Datum: centre of the back face; x across, y up, depth forward, mm.
- Rear shell of a 2.6 kg, 400 V indoor switch.
- Deck in front: rim 292 x 102.4 at depth 24. Ten 6.4 bosses reach depth 23 at (±22, ±82, ±134; 44.5) and (±66, ±134; -44.5). 2.9 screws enter from behind, heads 5.5.
- Rail 35 x 7.5, EN 60715, centred. Below it at x ±82, two latches 16 wide slide 2.5, each on a 4 pin at y -37.75.
- M4 fixings: (53.5, 45.5), (110.5, -45.5) and their half-turn images.
- Circuit board 280 x 72, back at depth 9.5; 2.2 screws at (±39, 24), (±60, -30), (±130, -30).
- Motor reaches back to depth 8.
- Plug 22.3 wide at the lower edge, x -110, depth 11.1 to 19.6.
- Close eight 3 wide wire slits in the deck's upper edge, x ±47.5, ±70.5, ±93.5, ±117.5, up to depth 30.
- 20,000 a year.

The shell stands round live parts and has many posts and wells, so it is moulded in flame-retardant glass-filled polyamide with 2 mm walls.

The rail recess is 35.5 wide and 4 deep. Its floor ends at depth 6, which leaves 2 mm to the motor. Four hooks, each 16 wide, reach 1.6 behind the rail's upper lip. Openings in front of them let the mould steel through, so they need no slides. The latch guides are made the same way.

Ten wells sink the screw heads to depth 21. Only the two at x ±22 fit their bosses closely, at 6.5. The other eight are 6.9, so that shrinkage over 292 mm cannot jam the deck.

Six posts carry the board, and small rests support it between them. Eight tongues, 2.8 wide at the foot, fill the wire slits. Their edges and those of the plug notch lean 3°, so that the mould halves shut without scraping.

The part in CadQuery (millimetres):

```python
"""Base tub. The origin lies 33 in front of the back face's centre, so depth is z + 33."""

import math
import cadquery as cq

DRAFT = 0.5
SHUT_DRAFT = 3  # edges of an opening along which core and cavity shut on each other
WALL = 2
BLEND, ROOT = 0.8, 0.5  # radii of a moulding's inside corners, and at the foot of its ribs and bosses
SMALL_PILOT = 1.75  # hole for a 2.2 thread-forming screw
CLEAR, HEAD_ROOM = 3.4, 6.4  # holes that clear the shank and the head of 2.9 and M3 screws
SCREW_BOSS_D = 6.4
SMALL_BOSS_D = 5
TIGHT = 0.04
BASE_W = 292
BASE_DEPTH = 33
TUB_H = 100
DECK_H = 102.4
DECK_DEPTH = 9
BASE_CORNER, TUB_FLARE = 1, 1.5
RIB_T = 1.6
OUTLET_W = 3
OUTLET_DEPTH = 3
OUTLET_PLAY = 0.1  # a wire is laid into its outlet through a slit, which a tongue of the tub then fills
TUB_RIB_X, TUB_RIB_W = 40, 8
FIXING_D, FIXING_X, FIXING_Y = 4.5, 28.5, 45.5  # for M4, a diagonal pair in each half, left and right
FIXING_TUBE_D = 8.2
RAMP_W, RAMP_L, RAMP_DEPTH = 7, 16, 1.2  # in the wall at each fixing
TUB_SCREW_Y, TUB_SCREW_SEAT, WELL_H, WELL_WALL, WELL_SOCKET = 44.5, -12, 7, 1.5, 1
WELL_PLAY, FAR_WELL_PLAY = 0.1, 0.5  # the two middle wells locate the deck, and the others leave room for shrinkage
TUB_SCREWS = [(side * x, up * TUB_SCREW_Y) for side in (-1, 1) for up, xs in ((1, (22, 82, 134)), (-1, (66, 134))) for x in xs]
RAIL_W, RAIL_DEPTH = 35.5, 4  # DIN foot for the 35 x 7.5 hat rail, EN 60715
RAIL_REACH, RAIL_SLOT, RAIL_CORNER = 1.6, 1.3, 0.3
RAIL_RELIEF, RAIL_RELIEF_DEPTH = 1.2, 2.5  # at the recess's lower edge, so that the foot hooks on a rail only 7.1 deep
RAIL_HOOKS, RAIL_HOOK_W = (-120, -44, 44, 120), 16
LATCH_W = 12
LATCH_WING = 2
LATCH_PLAY = 0.2
LATCH_PIN_D = 4
LATCH_PIN_L = 6
LATCH_PIN_Y = -20
LATCH_PIN_Z = 1
CHANNEL_W, LIP_L, LIP_T, LIP_YS = LATCH_W + 2 * LATCH_WING + 0.5, 6, 1.8, (-23, -43)  # guide of a latch
POLE_PITCH = 23
BLOCK_X, BLOCK_W = 82, 71
BOARD_T = 1.6
POWER_BOARD_Z = -23.5
POWER_BOARD_FACE = POWER_BOARD_Z + BOARD_T
POWER_BOARD_SCREWS = [(side * x, y) for side in (-1, 1) for x, y in ((39, 24), (60, -30), (130, -30))]
POWER_BOARD_RESTS, REST_L = [(x, 0) for x in (-130, -80, 0, 50)] + [(132, 12)], 6
SIGNAL_X = -110
SIGNAL_W = 22.3
SIGNAL_NOTCH_W = SIGNAL_W + 2
SIGNAL_SILL = POWER_BOARD_FACE - 0.2


def drafted(depth):
    """How far a wall leans over this depth."""
    return depth * math.tan(math.radians(DRAFT))


FIXINGS = [(side * BLOCK_X - up * FIXING_X, up * FIXING_Y) for side in (-1, 1) for up in (-1, 1)]
LIPS = [(side * BLOCK_X + way * (CHANNEL_W - LATCH_WING) / 2, y) for side in (-1, 1) for way in (-1, 1) for y in LIP_YS]
WIRE_XS = (BLOCK_X - BLOCK_W / 2 + 1, BLOCK_X - POLE_PITCH / 2, BLOCK_X + POLE_PITCH / 2, BLOCK_X + BLOCK_W / 2)
SIDES = (-1, 1)
MIDDLE = [(0, 0)]


def rectangle(width, height, corner=0):
    outline = cq.Sketch().rect(width, height)
    return outline.vertices().fillet(corner).reset() if corner else outline


def stand(outline, places, start, end, draft=DRAFT, edge=0, root=0):
    """An outline of the XY plane, extruded at each place from start to end, forward or backward.

    Edge rounds its far edges, and root flares its foot.
    """
    feature = cq.Workplane("XY").placeSketch(outline).extrude(abs(end - start), taper=draft)
    if edge:
        feature = feature.faces(">Z").edges().fillet(edge)
    if root:
        size = feature.val().BoundingBox()
        plinth = (
            cq.Workplane("XY", origin=(0, 0, -root))
            .box(size.xlen + 4 * root, size.ylen + 4 * root, root, centered=(True, True, False))
        )
        feature = feature.union(plinth)
        foot = feature.faces("|Z").faces(">Z[-2]").val().innerWires()[0]
        feature = feature.newObject(foot.Edges()).fillet(root).cut(plinth)
    turn = 0 if end > start else 180
    return cq.Workplane("XY").newObject(
        [feature.val().moved(cq.Location((x, y, start), (1, 0, 0), turn)) for x, y in places]
    )


def pad(places, width, height, start, end, corner=0, **options):
    """A rectangle at each place, extruded along Z."""
    return stand(rectangle(width, height, corner), places, start, end, **options)


def boss(places, diameter, start, end, **options):
    """A circle at each place, extruded along Z."""
    return stand(cq.Sketch().circle(diameter / 2), places, start, end, **options)


def bore(places, diameter, start, end):
    return boss(places, diameter, start, end, draft=0)


def window(places, width, height, start, end):
    return pad(places, width, height, start, end, draft=0)


def tongue(places, width, thickness, start, end):
    """Fills a notch in a wall that runs along X; its edges lean as the notch's do."""
    feature = pad(MIDDLE, width, 2 * thickness, start, end, draft=SHUT_DRAFT).intersect(
        pad(MIDDLE, 2 * width, thickness, start, end)
    )
    return cq.Workplane("XY").newObject([feature.val().moved(cq.Location((x, y, 0))) for x, y in places])


def rib_x(points, x, width):
    """An outline of (y, z) points, extruded along X and centred on x."""
    return cq.Workplane("YZ", origin=(x - width / 2, 0, 0)).polyline(points).close().extrude(width)


def opposite(x, y):
    return [(x, y), (-x, -y)]


back, rim, floor = -BASE_DEPTH, -DECK_DEPTH, WALL - BASE_DEPTH
recess, edge, side = RAIL_DEPTH - BASE_DEPTH, RAIL_W / 2, TUB_H / 2
hump, channel_l = recess + WALL, side - edge
channels = [(x, -edge - channel_l / 2) for x in (-BLOCK_X, BLOCK_X)]
hooks = [(x, edge - RAIL_REACH / 2) for x in RAIL_HOOKS]
latch_pins = [(x, LATCH_PIN_Y - edge) for x in (-BLOCK_X, BLOCK_X)]
locating, lean = sorted(TUB_SCREWS, key=lambda place: abs(place[0]))[:2], drafted(rim - floor)

# The circles' own start points are no corners
upper_starts, lower_starts = [
    cq.selectors.BoxSelector((-BASE_W, y - 0.01, -1), (BASE_W, y + 0.01, 1)) for y in (FIXING_Y, -FIXING_Y)
]
hollow = (  # at the rim, seen from behind; screw wells and fixing tubes share the outer wall
    cq.Sketch()
    .rect(BASE_W - 2 * WALL, TUB_H - 2 * WALL)
    .push([(x, -y) for x, y in TUB_SCREWS])
    .rect(HEAD_ROOM + 2 * (WELL_WALL - lean), WELL_H + 2 * (WELL_WALL - lean), mode="s")
    .reset()
    .push([(x, -y) for x, y in FIXINGS])
    .circle(FIXING_TUBE_D / 2 - lean, mode="s")
    .reset()
    .vertices(-(upper_starts + lower_starts))
    .fillet(WALL / 2 + lean)
    .reset()
)

flare = (
    cq.Workplane("XY", origin=(0, 0, rim - TUB_FLARE))
    .placeSketch(
        rectangle(BASE_W, TUB_H + 0.4, BASE_CORNER),
        rectangle(BASE_W, DECK_H, BASE_CORNER).moved(cq.Location((0, 0, TUB_FLARE))),
    )
    .loft(ruled=True)
)
tub = (
    pad(MIDDLE, BASE_W, TUB_H + 0.4, rim - TUB_FLARE, back, corner=BASE_CORNER, edge=ROOT)
    .union(flare)
    .union(pad(opposite(TUB_RIB_X, 0), TUB_RIB_W, DECK_H, rim, back))
    .cut(stand(hollow, MIDDLE, rim, floor, edge=BLEND))
    .cut(pad(opposite(TUB_RIB_X, 0), TUB_RIB_W - WALL, DECK_H - 2 * WALL, rim, floor))
)

# Ribs, screw wells and the power board's posts
tub = (
    tub.union(pad([(x, 0) for x, _ in POWER_BOARD_SCREWS], RIB_T, TUB_H - 1.5, floor, hump - 1, root=ROOT))
    .cut(pad(TUB_SCREWS, HEAD_ROOM, WELL_H, back, TUB_SCREW_SEAT, corner=BLEND))
    .cut(bore(TUB_SCREWS, CLEAR, TUB_SCREW_SEAT, rim))
    .cut(bore(locating, SCREW_BOSS_D + WELL_PLAY, rim - WELL_SOCKET, rim))
    .cut(bore([place for place in TUB_SCREWS if place not in locating], SCREW_BOSS_D + FAR_WELL_PLAY, rim - WELL_SOCKET, rim))
    .union(boss(POWER_BOARD_SCREWS, SMALL_BOSS_D, floor, POWER_BOARD_Z))
    .cut(bore(POWER_BOARD_SCREWS, SMALL_PILOT, floor, POWER_BOARD_Z))
)

# DIN foot, EN 60715
tub = (
    tub.union(pad(MIDDLE, BASE_W - WALL, RAIL_W + 2 * WALL, floor, hump, edge=WALL, root=ROOT))
    .union(pad([(x, y + 1) for x, y in channels], CHANNEL_W + 2 * WALL, channel_l, floor, hump, root=ROOT))
    .union(pad(POWER_BOARD_RESTS, RIB_T, REST_L, hump, POWER_BOARD_Z, root=ROOT))
    .cut(pad(MIDDLE, BASE_W + 2, RAIL_W, back, recess, draft=0, edge=RAIL_CORNER))
    .cut(rib_x([(-edge - RAIL_RELIEF, back), (-edge, back), (-edge, back + RAIL_RELIEF_DEPTH)], 0, BASE_W + 2))
    .cut(window(channels, CHANNEL_W, channel_l + 2, back, recess))
    .union(pad(hooks, RAIL_HOOK_W, RAIL_REACH, back, recess - RAIL_SLOT, draft=0))
    .cut(window(hooks, RAIL_HOOK_W, RAIL_REACH, recess - RAIL_SLOT, hump))  # for the steel under the hooks
    .union(pad(LIPS, LATCH_WING, LIP_L, back, back + LIP_T, draft=0))
    .cut(window(LIPS, LATCH_WING, LIP_L, recess, hump))
    .union(boss(latch_pins, 2 * LATCH_PIN_D, hump, back + LATCH_PLAY + LATCH_PIN_Z + LATCH_PIN_L))
    .cut(bore(latch_pins, LATCH_PIN_D - TIGHT, recess, rim))
)

# Fixing holes, with a ramp in the wall at each
tub = tub.cut(boss(FIXINGS, FIXING_D + 0.4, back, rim))
for x, y in FIXINGS:
    up = math.copysign(1, y)
    tub = tub.cut(
        rib_x([(up * (side - RAMP_DEPTH), back), (up * (side + 0.4), back + RAMP_L), (up * (side + 0.4), back)], x, RAMP_W)
    )

tub = tub.cut(
    pad([(SIGNAL_X, -TUB_H / 2)], SIGNAL_NOTCH_W, 3 * WALL, -DECK_DEPTH, SIGNAL_SILL, draft=SHUT_DRAFT)
).union(
    tongue(  # tongues under the sensing wires
        [(way * x, (DECK_H - WALL) / 2) for way in SIDES for x in WIRE_XS],
        OUTLET_W - 2 * OUTLET_PLAY,
        WALL - OUTLET_PLAY,
        rim,
        -OUTLET_DEPTH,
    )
)

result = tub
```
